One bar turns the contact arms of a four-pole 700 A, 690 V circuit breaker through 16.2°. It runs in 32.3 mm bearings in 12 mm case walls at 0 and ±70 mm from its middle, and in end bearings from 134 to 137.5 mm. Each pole, at ±35 and ±105 mm, has two live arms, 15 mm wide and 15.6 mm apart, on a 10 mm insulating rod of pultruded glass-fibre plastic along the bar's axis; their heels stop 10.2 mm forward of it, and each arm's 13 mm spring stands 53 mm out, from 3 mm behind to 19 mm forward, pushing with 73 N when closed. A 3 x 13 mm link, insulated from the arms, drives the bar at +35 mm through a 6 x 40 mm pin 34 mm out and 13 mm forward. Arcs burn beside it and heaters reach 130 °C; we build 10,000 a year.

The bar has to insulate four live poles from each other and still turn them as one. I compression mould it in one piece from glass polyester (BMC), which resists arcs and the heaters' heat.

The shaft is 32 mm thick and 272 mm long, and fills the walls' openings with about 0.15 mm of play. Over each pole sits a hood 41 mm wide, with cheeks of about 4.5 mm beside the arms.

A side core for the rod would be 10 mm thick and 272 mm long, and would bend. Cores from front and back in turn form the 10.2 mm bore instead.

Eight springs give 8 x 73 N x 53 mm = 31 N·m, or about 850 N at the link's 36 mm lever. On 36 mm of the pin that averages 4 MPa. A 2.5 mm floor under the link's slot keeps it from the live arms. The pin's hole is reamed from the end, through the outer hood.

The model, in CadQuery:

```python
"""Crossbar. One moulding with a hood over each pole."""

import cadquery as cq

PITCH, HALF_H = 70, 210
HALF_W = 2 * PITCH
POLES = [PITCH * (k - 1.5) for k in range(4)]
WALLS = [-PITCH, 0, PITCH]
MECH_X = POLES[2]
SIDES = (-1, 1)
DRAFT = 0.5
SEAT_END = 137.5
COPPER = 5
ARM_X = 7.8
ARM_W = 3 * COPPER
HUB_R = 16
HOOD_X = 20.5
ROD_D = 10
SHAFT_END = SEAT_END - 1.5
ARMS_X = [x + s * ARM_X for x in POLES for s in SIDES]
HOOD, HEEL, FINGER_BACK, SPRING_ARM, CONTACT_SPRING = 22.5, 10.2, -3, 53, 22
LINK_T = 3
LINK_W = 13
DRIVE = cq.Vector(34, 13)  # on the crossbar


def span(size):
    return sorted(size) if isinstance(size, tuple) else (-size, size)


def about(middle, half):
    return middle - half, middle + half


def block(xs, us, d0, d1, at=(0,)):
    (x0, x1), (y0, y1) = span(xs), span(us)
    centres = [(x + (x0 + x1) / 2, (y0 + y1) / 2) for x in at]
    return drafted(cq.Workplane("XY").pushPoints(centres).rect(x1 - x0, y1 - y0), d0, d1)


def boss(diameter, points, d0, d1):
    return drafted(cq.Workplane("XY").pushPoints(points).circle(diameter / 2), d0, d1)


def drafted(plan, d0, d1):
    """Pads or pockets that narrow by the draft from d0 to d1."""
    pads = plan.extrude(abs(d1 - d0), taper=DRAFT)
    if d1 < d0:
        pads = pads.mirror("XY")
    return pads.translate((0, 0, d0))


def ridge(section, xs, d0, d1):
    """A side section run across xs, with drafted ends."""
    return section.intersect(block(xs, 2 * HALF_H, d0, d1))


def finger_pockets():
    """Room for the fingers and their springs; a floor under the lower link keeps it from the live parts."""
    room = cq.Workplane("XY")
    for us, roof in (((-24, 0), HEEL), ((-11, 14), HEEL + 1.3), ((0, 66), FINGER_BACK + 9.3)):
        room = room.union(block(ARM_X + ARM_W / 2 + 0.8, us, -20, roof, at=POLES))
    room = room.union(boss(13.8, [(x, SPRING_ARM) for x in ARMS_X], 0, FINGER_BACK + CONTACT_SPRING))
    return room.cut(block(4.5, (DRIVE.x - 17.5, DRIVE.x + 10), HEEL, DRIVE.y - LINK_W / 2 - 3, [MECH_X]))


def rod_cores(way):
    """Slots from front and back in turn core out the shaft, and together form the bore for the pivot rod."""
    r, mouth = ROD_D / 2 + 0.1, way * HOOD
    if way > 0:
        spans = [(x + s * 22, x + s * 32) for x in POLES for s in SIDES]
    else:
        spans = [about(x, 22.6) for x in POLES] + [about(x, 3.6) for x in WALLS]
    slot = (
        cq.Workplane("YZ")
        .moveTo(-r, 0)
        .threePointArc((0, -way * r), (r, 0))
        .lineTo(r + 0.3, mouth)
        .lineTo(-r - 0.3, mouth)
        .close()
        .extrude(HALF_H, both=True)
    )
    return [ridge(slot, xs, mouth, -mouth) for xs in spans]


drilled = True

hood = (
    cq.Workplane("YZ")
    .polyline([(-22, 0), (63, 0), (62, HOOD), (44, HOOD), (41, 20), (28, 20), (22, 16.5), (-14, 16.5), (-21, 13)])
    .close()
    .extrude(HALF_H, both=True)
    .edges("|X and (not <Z)")
    .fillet(2)
)
cheeks = (
    cq.Workplane("YZ")
    .polyline([(-22, 0), (-14, -13), (-4, -HUB_R - 0.4), (4, -HUB_R - 0.4), (63, 0)])
    .close()
    .extrude(HALF_H, both=True)
)
shaft = cq.Workplane("YZ").circle(HUB_R).extrude(HALF_H, both=True)

bar = cq.Workplane("XY")
for section, reach in ((hood, HOOD + 1), (cheeks, -HOOD)):
    bar = bar.union(ridge(shaft, SHAFT_END, 0, reach))
    for x in POLES:
        bar = bar.union(ridge(section, about(x, HOOD_X), 0, reach))
bar = bar.cut(finger_pockets())
for way in SIDES:
    for core in rod_cores(way):
        bar = bar.cut(core)
bar = bar.cut(
    block(LINK_T / 2 + 0.35, (DRIVE.x - 15, DRIVE.x + 7.5), HOOD, DRIVE.y - LINK_W / 2 - 0.5, [MECH_X])
)
if drilled:
    bar = bar.cut(cq.Workplane("YZ").moveTo(DRIVE.x, DRIVE.y).circle(6.05 / 2).extrude(HALF_W))

result = bar
```
